In a powered hip joint for a lifting suit, this part holds the output bearing and ties gearbox, motor and frame plate together on one axis. Heights z run outboard along that axis.

- Output bearing: outer ring 65 mm, z 15 to 25, clamped by a flat retainer at z 25.
- Rotary seal: 58 mm outside, z 7 to 11.
- Ring gear: 80 mm flange seated at z 5. Four M3 screws at 45°, 135°, 225° and 315°, and two 3 mm dowels at 90° and 270°, all on a 72.5 mm circle.
- Motor housing: 85 mm bore, 108 mm flange, face at z 5.
- Frame plate: 80 mm bore, z 8 to 14. Six M4 screws on a 99 mm circle, the first at 0°, run from it into the motor flange.
- Retainer: eight M3 screws at 90° ± 22.5°, 60°, 110° and 157.5°, and two 4 mm stop pins at 13.6° and 166.4°, on the 72.5 mm circle.
- Ring gear reaction 34.3 N m; end-stop force 850 N.
- Grease inside. 200 a year.

Everything here must share one axis, so the part is turned, from hollow 6061-T6 bar, and drilled afterwards from both faces.

A rim 2 mm high on the inboard face does two jobs: its 80 mm inside centres the ring gear, and its outside enters the motor housing's 85 mm bore. Outboard, a spigot 0.03 mm a side under 80 mm centres the frame plate. The flange between them is 3 mm thick, since the six M4 screws only squeeze it.

The body ends at z 24.85, 0.15 mm short of the bearing, so the retainer clamps the bearing's ring and not the housing. A 56 mm shoulder backs the ring.

The two dowels take 34.3 / (2 × 0.03625) = 473 N each, without counting screw friction. The stop-pin holes leave about 1.7 mm of wall on each side, the thinnest place beside the bearing seat.

The model, in CadQuery:

```python
"""Bearing housing."""

from math import asin, cos, degrees, radians, sin
import cadquery as cq

HIP_SWING = 76  # each way from a housing's middle
OVERRUN = 4  # from each end of the flexion to its metal stop
STAGE_Z, STAGE_W = (-19, -4), 9  # floor of each stage's room, and its width
RING_FLANGE_D = 80
RING_PCD = 72.5
RING_DOWEL = (3, 8)
GEAR_TOP = STAGE_Z[1] + STAGE_W
TIGHT = 0.02
OUTPUT_BEARING = (40, 65, 10)
OUTPUT_Z = 15
OUTPUT_TOP = OUTPUT_Z + OUTPUT_BEARING[2]
SEAT_TOP = OUTPUT_TOP - 0.15  # the housing ends short, so that the retainer clamps the bearing's outer ring
SEAL, SEAL_Z = (50, 58, 4), 7
STATOR_D = 85
FLANGE_D, FLANGE_PCD, SPIGOT_D = 108, 99, 80
WEB_Z = (8, 14)
LUG_W = 22
STOP_PIN, BUFFER = (4, 16), (8, 5)
EDGE = 0.4
FIT = 0.03
CLEAR = {3: 3.4, 4: 4.5}


def polar(radius, count, start=0):
    return [(radius * cos(radians(start + 360 * k / count)), radius * sin(radians(start + 360 * k / count))) for k in range(count)]


ARM_STOPS = [sense * (HIP_SWING + OVERRUN) for sense in (-1, 1)]
STOP_LEAD = degrees(asin((LUG_W + BUFFER[0] - (BUFFER[0] - STOP_PIN[0]) / 4) / RING_PCD))  # from the lug's middle to a squeezed buffer's pin
STOP_PINS = [polar(RING_PCD / 2, 1, angle + sense * STOP_LEAD - 90)[0] for angle, sense in zip(ARM_STOPS, (-1, 1))]
RETAINER_SCREWS = [polar(RING_PCD / 2, 1, 90 + sense * angle)[0] for angle in (22.5, 60, 110, 157.5) for sense in (-1, 1)]
RING_SCREWS, RING_DOWELS = polar(RING_PCD / 2, 4, 45), polar(RING_PCD / 2, 2, 90)
FLANGE_SCREWS = polar(FLANGE_PCD / 2, 6)


def rounds(spots, d, z0, z1):
    """Cylinders from z0 to z1: posts, or holes when subtracted."""
    return cq.Workplane("XY", origin=(0, 0, z0)).pushPoints(spots).circle(d / 2).extrude(z1 - z0)


def chamfered(profile):
    points = []
    for k, (r, z, *edge) in enumerate(profile):
        here = cq.Vector(r, z)
        near = [here + (cq.Vector(*profile[(k + step) % len(profile)][:2]) - here).normalized() * edge[0] for step in (-1, 1)] if edge else [here]
        points += [(p.x, p.y) for p in near]
    return points


def turned(profile):
    return cq.Workplane("XZ").polyline(chamfered(profile)).close().revolve(360, (0, 0, 0), (0, 1, 0))


BEARING_HOUSING = [
    (SEAL[1] / 2, GEAR_TOP, EDGE), (RING_FLANGE_D / 2, GEAR_TOP), (RING_FLANGE_D / 2, GEAR_TOP - 2, EDGE), (STATOR_D / 2 - FIT, GEAR_TOP - 2, EDGE),
    (STATOR_D / 2 - FIT, GEAR_TOP), (FLANGE_D / 2, GEAR_TOP, EDGE), (FLANGE_D / 2, WEB_Z[0]), (SPIGOT_D / 2 - FIT, WEB_Z[0]), (SPIGOT_D / 2 - FIT, SEAT_TOP, EDGE),
    (OUTPUT_BEARING[1] / 2, SEAT_TOP, EDGE), (OUTPUT_BEARING[1] / 2, OUTPUT_Z), (SEAL[1] / 2 - 1, OUTPUT_Z), (SEAL[1] / 2 - 1, SEAL_Z + SEAL[2]), (SEAL[1] / 2, SEAL_Z + SEAL[2])]
TAPPED_M3 = 9.5
DOWEL_HOLE = 8

result = (
    turned(BEARING_HOUSING)
    .cut(rounds(RETAINER_SCREWS, 3, OUTPUT_TOP - TAPPED_M3, OUTPUT_TOP))
    .cut(rounds(STOP_PINS, STOP_PIN[0] - TIGHT, OUTPUT_Z, OUTPUT_TOP))
    .cut(rounds(RING_SCREWS, 3, GEAR_TOP, GEAR_TOP + TAPPED_M3))
    .cut(rounds(RING_DOWELS, RING_DOWEL[0] - TIGHT, GEAR_TOP, GEAR_TOP + DOWEL_HOLE))
    .cut(rounds(FLANGE_SCREWS, CLEAR[4], GEAR_TOP, WEB_Z[0]))
)
```
